- Gripping surface of a robotic fingertip; it also passes touch to two sensor films beneath it.
- Datum: the finger's last joint; y to the back, z to the tip (mm).
- Metal core: 10.1 wide. Side outline through (−1.2, 5.5), (0.4, 22), (−4.4, 41), (−0.3, 42.3), (6.4, 21.5).
- Films, 0.4 thick: 8 × 15 on the palm face, centred at z 32.5; 8 × 3.6 on the end face. A flat lead 1.8 wide runs down the palm face, 4.1 off centre.
- Hard shell on the finger's back, 14.2 wide: joint line from (0.1, 4.8) through (1.9, 19.5) and (5.5, 24) to the back near z 24.5.
- Neighbouring fingers leave 18 of width.
- Load on the palm face: 28 N gripping, 80 N at times.
- Must grip smooth, dry objects.
- 3,200 a year.

Grip and touch both want a soft layer, thin enough that the film feels a local load. Silicone does this, and it stretches, so the closed cap can be pressed round a mandrel and pulled off it.

Over the palm face the skin is about 2 mm thick, less 0.4 mm where pockets take the films and their lead. Without the pockets the films would stand proud and read a load all the time. 80 N over the larger film is 80 / (8 × 15) = 0.7 MPa. The end is thicker, 4.3 mm beyond the core, as it meets objects first.

The sides are 2 mm thick and bring the width to 14.2 mm, flush with the hard shell. The cap wraps the whole tip, while a tongue runs down the palm face to z 5 and covers the lead.

Eighteen dots, 0.45 mm high, roughen the pad. That is wrong for smooth, dry objects: silicone grips these by its area of contact, and the dots reduce it. Leave them off, so that the pad is plain, before the mould is made.

CAD program (FreeCAD, mm):

```python
"""Fingertip skin."""

import math
import FreeCAD as App
import Part
from FreeCAD import Vector

DRAFT = 1.2
DOT_R, DOT_H = 0.95, 0.45
LUG_R = 3.1
FORK_W = 10.1
DISTAL_ROWS = [
    (-3, 7.1, -0.8, -4.2, 9.7, 3, 3, 3.5, 3.5),
    (6, 7.1, -0.3, -3.6, 9.5, 3, 3, 3.5, 3.5),
    (21, 7.1, 1.3, -1.8, 8.8, 3, 2.8, 3.5, 3.5),
    (25, 7.1, 1.4, -2.4, 8.3, 3, 3, 3.5, 3.5),
    (32, 7.1, 0.3, -4.3, 6.1, 3, 3, 3.5, 3.5),
    (40, 7, -1.8, -6.6, 3.3, 3, 3, 3.5, 3.5),
    (43, 6.7, -2.5, -7.2, 2.2, 3, 3, 3.5, 3.5),
    (45.4, 5.5, -2.7, -6.3, 0.9, 3, 3, 3, 3),
    (46.6, 3.4, -2.7, -4.7, -0.7, 1.8, 1.8, 1.8, 1.8),
]
DISTAL_BASE = [(-12, 5), (-0.6, 4.9), (3.5, 3.4), (14, -4.5)]  # where the hard shell and the skin begin
DISTAL_SEAM = [(-0.4, -8), (0.1, 4.8), (1.9, 19.5, 6), (5.5, 24), (30, 28)]  # between them
CORE_BACK = 6.4
CORE_BLADE = [(CORE_BACK, 21.5), (-0.3, 42.3), (-4.4, 41), (0.4, 22), (-1.2, 5.5)]
TAIL_W, TAIL_X = 1.8, 4.1  # the films' flat lead: its width, and how far off centre it runs
TIP_FILM, END_FILM = (8, 15, 0.4), (8, 3.6, 0.4)


def bearing(a, b):
    """The direction from a to b, in degrees from the second axis."""
    return math.degrees(math.atan2(a[0] - b[0], b[1] - a[1]))


def through(corners, width=100):
    """A side outline with corners (y, z) or (y, z, radius), drawn through along x."""
    points, ends, edges = [Vector(-width / 2, c[0], c[1]) for c in corners], [], []
    for k, corner in enumerate(corners):
        tip = points[k]
        if len(corner) == 2:
            ends.append((tip, None, tip))
            continue
        come = (tip - points[k - 1]).normalize()
        go = (points[(k + 1) % len(points)] - tip).normalize()
        radius, half_bend = corner[2], come.getAngle(go) / 2
        leg = radius * math.tan(half_bend)
        middle = tip + (go - come).normalize() * (radius / math.cos(half_bend) - radius)
        ends.append((tip - come * leg, middle, tip + go * leg))
    for k, (start, middle, end) in enumerate(ends):
        edges.append(Part.LineSegment(ends[k - 1][2], start).toShape())
        if middle is not None:
            edges.append(Part.Arc(start, middle, end).toShape())
    return Part.Face(Part.Wire(edges)).extrude(Vector(width, 0, 0))


def section(z, half, mid, front, back, fx, fy, bx, by, draft):
    """A cross-section that is widest at y = mid, with an oval corner to each face."""
    edges = []
    for face, rx, ry in ((front, fx, fy), (back, bx, by)):
        depth, way = abs(face - mid), math.copysign(1, face - mid)
        lean = depth * math.tan(math.radians(draft))
        rx, ry = min(rx, 0.92 * (half - lean)), min(ry, 0.92 * depth)
        corner = [(half - rx + 1.026 * rx * math.cos(a), depth - ry + 1.026 * ry * math.sin(a)) for a in (math.pi / 8, math.pi / 4, 3 * math.pi / 8)]
        quarter = [(half, 0), (half, 0.5 * (depth - ry)), (half, depth - ry), *corner, (half - rx, depth), (0.75 * (half - rx), depth)]
        quarter = [(x - lean * y / depth, y) for x, y in quarter]
        poles = quarter + [(0, depth)] + [(-x, y) for x, y in reversed(quarter)]
        curve = Part.BSplineCurve()
        curve.buildFromPolesMultsKnots([Vector(x, mid + way * y, z) for x, y in poles], [4] + [1] * 13 + [4], list(range(15)), False, 3)
        edges.append(curve.toShape())
    return Part.Wire(edges)


def even(rows, count):
    """Rows at even steps, on curves that pass through the given rows without overshooting."""
    steps = [math.hypot(b[0] - a[0], max(abs(b[i] - a[i]) for i in (1, 3, 4))) for a, b in zip(rows, rows[1:])]
    rates = [[(v - u) / h for u, v in zip(a, b)] for a, b, h in zip(rows, rows[1:], steps)]
    slopes = [rates[0], *([2 * p * q / (p + q) if p * q > 0 else 0 for p, q in zip(a, b)] for a, b in zip(rates, rates[1:])), rates[-1]]
    marks, out = [0], []
    for step in steps:
        marks.append(marks[-1] + step)
    for i in range(count):
        s = marks[-1] * i / (count - 1)
        k = max(j for j in range(len(steps)) if marks[j] <= s)
        t, h = (s - marks[k]) / steps[k], steps[k]
        out.append([(1 + 2 * t) * (1 - t) ** 2 * a + t * (1 - t) ** 2 * h * p + t * t * (3 - 2 * t) * b + t * t * (t - 1) * h * q
                    for a, b, p, q in zip(rows[k], rows[k + 1], slopes[k], slopes[k + 1])])
    return out


def skin(rows, count, draft=DRAFT):
    """A smooth solid along z."""
    wires = [section(*row, draft) for row in even(rows, count)]
    return Part.makeLoft(wires, True, False, False, 8)


def palm_hit(body, x, z):
    """The point and the normal of the body's palm side at (x, z)."""
    line = Part.makeLine(Vector(x, -100, z), Vector(x, 100, z))
    point = min((v.Point for v in body.common(line).Vertexes), key=lambda p: p.y)
    face = min(body.Faces, key=lambda f: f.distToShape(Part.Vertex(point))[0])
    return point, face.normalAt(*face.Surface.parameter(point))


def dotted(body, spots):
    """The body with a raised dot on its palm side at each (x, z)."""
    dots = []
    for x, z in spots:
        point, normal = palm_hit(body, x, z)
        dot = Part.makeSphere(DOT_R)
        # the sphere's seam faces into the body
        dot.Placement = App.Placement(point - normal * (DOT_R - DOT_H), App.Rotation(Vector(1, 0, 0), normal * -1))
        dots.append(dot)
    return body.multiFuse(dots)


def staggered(first, rows, row, columns, pitch):
    """Rows of dots about x = 0, every second one a dot shorter."""
    return [((i - (columns - 1 - k % 2) / 2) * pitch, first + k * row) for k in range(rows) for i in range(columns - k % 2)]


def between(a, b, share):
    return [u + (v - u) * share for u, v in zip(a, b)]


def film_on(size, a, b, along=0.5, x=0):
    """The room for a film on the edge from a to b of an anticlockwise side outline."""
    width, length, thick = size
    box = Part.makeBox(width, length, 2 * thick, Vector(-width / 2, -length / 2, -thick))
    place = App.Placement(Vector(x, *between(a, b, along)), App.Rotation(Vector(1, 0, 0), bearing(a, b) - 90))
    return box.transformed(place.toMatrix())


def core_outline():
    """The blade, and its front edge down to where it touches the round lug; the skin ends above the lug."""
    y, z = CORE_BLADE[-1]
    angle = math.atan2(z, y) + math.acos(LUG_R / math.hypot(y, z))
    return [(LUG_R * math.cos(angle), LUG_R * math.sin(angle)), (CORE_BACK, -1), *CORE_BLADE]


def with_films(core, films, tails, x=0):
    """The room for a core with its films, and for their leads along the edges in tails."""
    leads = [film_on((TAIL_W, math.dist(a, b) + 2, TIP_FILM[2]), a, b, x=x) for a, b in tails]
    return core.multiFuse(leads + films).removeSplitter()


outside = skin(DISTAL_ROWS, 34).common(through([*DISTAL_BASE[:2], *DISTAL_SEAM[1:], (30, 60), (-12, 60)]))
outside = dotted(outside.Solids[0], staggered(26.5, 7, 2.1, 3, 3.4))

finger_films = [film_on(TIP_FILM, *CORE_BLADE[2:4], 0.45), film_on(END_FILM, *CORE_BLADE[1:3])]
room = with_films(through(core_outline(), FORK_W), finger_films, [(between(*CORE_BLADE[2:4], 0.8), CORE_BLADE[3]), CORE_BLADE[3:]], TAIL_X)

result = outside.cut(room).removeSplitter()
Part.show(result)
```
